- Driven gear of a robot joint, which also carries the joint's output disc. Datum: its axis; z = 0 is the lower face of the teeth.
- Pinion: 17 teeth, module 0.8, 20°, at 34.8 mm, teeth from z = 0 to 8. A fixed roof hangs over the mesh at z = 8.4, and the shaft has some end play.
- Hollow shaft: Ø20.05 up to z = 21, with a Ø22 collar that ends at z = 5.5. The gear must sit tight and run true on it.
- Housing wall from z = 13.5 to 15.5, with a Ø43 hole.
- Output disc: underside at z = 17.5, with a Ø40.4 recess up to z = 21.5. It takes four M4 screws on Ø30 at 45°, and two 4 mm dowels at x = ±15 carry the torque.
- 7 N m rated, 10 N m peak, 40°/s, greased.
- 300 needed yearly.

Centre distance and module leave 70 teeth. At 10 N m they carry 10 / 0.028 = 357 N, or 357 / (7.5 x 0.8 x 0.43) = 138 MPa in bending. C45 bears that, and induction hardening protects the flanks from wear.

The teeth are 7.5 mm wide, not the pinion's 8, which leaves 0.9 mm under the roof for the end play. A Ø49 cup, 5.5 mm deep, takes in the shaft's collar and leaves a rim of 2.5 mm under the tooth roots.

Hardening can distort the rim, so the tight bore starts beyond it: the hole is relieved to Ø20.4 up to z = 8, and from 8.5 it is ground to Ø20, true to the teeth.

A Ø25 neck passes the housing wall. Above it a Ø40 flange, 6 mm thick, enters the disc's recess and holds the four threads and two dowels. Torque goes straight from flange to disc, so the press fit need not carry it. Blank and bore are turned, and the teeth hobbed.

The part in build123d (millimetres):

```python
"""Output wheel. A cup with its teeth on the rim, a neck and a flange; the press seat begins beyond the hardened rim, and is ground true to the teeth."""

import math
from functools import cache
from build123d import *

BEARING_BORE = 20
LEAD_IN = 0.4
MODULE = 0.8
WHEEL_TEETH = 70
BACKLASH = 0.02
GEAR_W = 8
WHEEL_W = 7.5  # the wheel's teeth are narrower than the pinion's (GEAR_W), and stay clear of the fixed roof through the shaft's end play
WHEEL_L = 21.5
WHEEL_CUP_D = 49
WHEEL_CUP = 5.5
WHEEL_CUP_R = 0.8
WHEEL_NECK_D = 25
WHEEL_RELIEF_D = 20.4
HUB_D, HUB_T, HUB_PCD = 40, 6, 30  # the wheel's flange
DOWEL_D = 4
DOWELS = [(HUB_PCD / 2, 0), (-HUB_PCD / 2, 0)]
DOWN = (Align.CENTER, Align.CENTER, Align.MAX)
CUT = Mode.SUBTRACT


def polar(r, angle):
    return r * math.cos(math.radians(angle)), r * math.sin(math.radians(angle))


def ring_of(pcd, start=45):
    return [polar(pcd / 2, start + 90 * k) for k in range(4)]


def bore(d, depth):
    """A flat-bottomed hole under each open location."""
    Cylinder(d / 2, depth, align=DOWN, mode=CUT)


def turned(outline):
    """A solid of revolution about Z from (radius, z) corners."""
    with BuildPart() as piece:
        with BuildSketch(Plane.XZ):
            with BuildLine():
                Polyline(*outline, close=True)
            make_face()
        revolve(axis=Axis.Z)
    return piece.part


@cache
def toothed(module, teeth, backlash):
    """Involute spur teeth, 20 degrees, with a tooth on +X."""
    pitch = module * teeth / 2
    base, tip, root = pitch * math.cos(math.radians(20)), pitch + module, pitch - 1.25 * module
    involute = lambda r: math.degrees(math.tan(a := math.acos(min(base / r, 1))) - a)
    half = lambda r: 90 / teeth - math.degrees(backlash / 2 / pitch) + involute(pitch) - involute(r)
    low = max(base, root)
    radii = [low + (tip - low) * k for k in (0, 0.12, 0.35, 0.65, 1)]
    edges = []
    for k in range(teeth):
        at, step = 360 * k / teeth, 360 / teeth
        for side in (-1, 1):
            edges.append(Edge.make_spline([Vector(*polar(r, at + side * half(r))) for r in radii]))
            if low > root:
                edges.append(Edge.make_line(polar(root, at + side * half(low)), polar(low, at + side * half(low))))
        edges.append(Edge.make_three_point_arc(polar(tip, at - half(tip)), polar(tip, at), polar(tip, at + half(tip))))
        edges.append(Edge.make_three_point_arc(polar(root, at + half(low)), polar(root, at + step / 2), polar(root, at + step - half(low))))
    face = Face(Wire(edges))
    return face if face.normal_at().Z > 0 else -face


def mouth(hole):
    """Lead-in of a bore under the open location."""
    r = hole / 2 + LEAD_IN
    add(turned([(0, 0), (r, 0), (r - 1.5, -1.5), (0, -1.5)]), mode=CUT)


r, neck, hub = BEARING_BORE / 2, WHEEL_NECK_D / 2, HUB_D / 2
with BuildPart() as wheel:
    extrude(toothed(MODULE, WHEEL_TEETH, BACKLASH), WHEEL_W)
    add(turned([(0, WHEEL_W), (neck, WHEEL_W), (neck, WHEEL_L - HUB_T), (hub, WHEEL_L - HUB_T), (hub, WHEEL_L - 0.5), (hub - 0.5, WHEEL_L), (0, WHEEL_L)]))
    add(turned([(0, 0), (WHEEL_CUP_D / 2, 0), (WHEEL_CUP_D / 2, WHEEL_CUP), (WHEEL_RELIEF_D / 2, WHEEL_CUP), (WHEEL_RELIEF_D / 2, GEAR_W), (r, GEAR_W + 0.5), (r, WHEEL_L), (0, WHEEL_L)]), mode=CUT)
    fillet(wheel.edges().filter_by_position(Axis.Z, WHEEL_CUP, WHEEL_CUP).sort_by(SortBy.LENGTH)[-1], WHEEL_CUP_R)
    with Locations((0, 0, WHEEL_L)):
        mouth(BEARING_BORE)
        with Locations(*ring_of(HUB_PCD)):
            bore(4, HUB_T)
        with Locations(*DOWELS):
            bore(DOWEL_D, HUB_T)

result = wheel.part
```
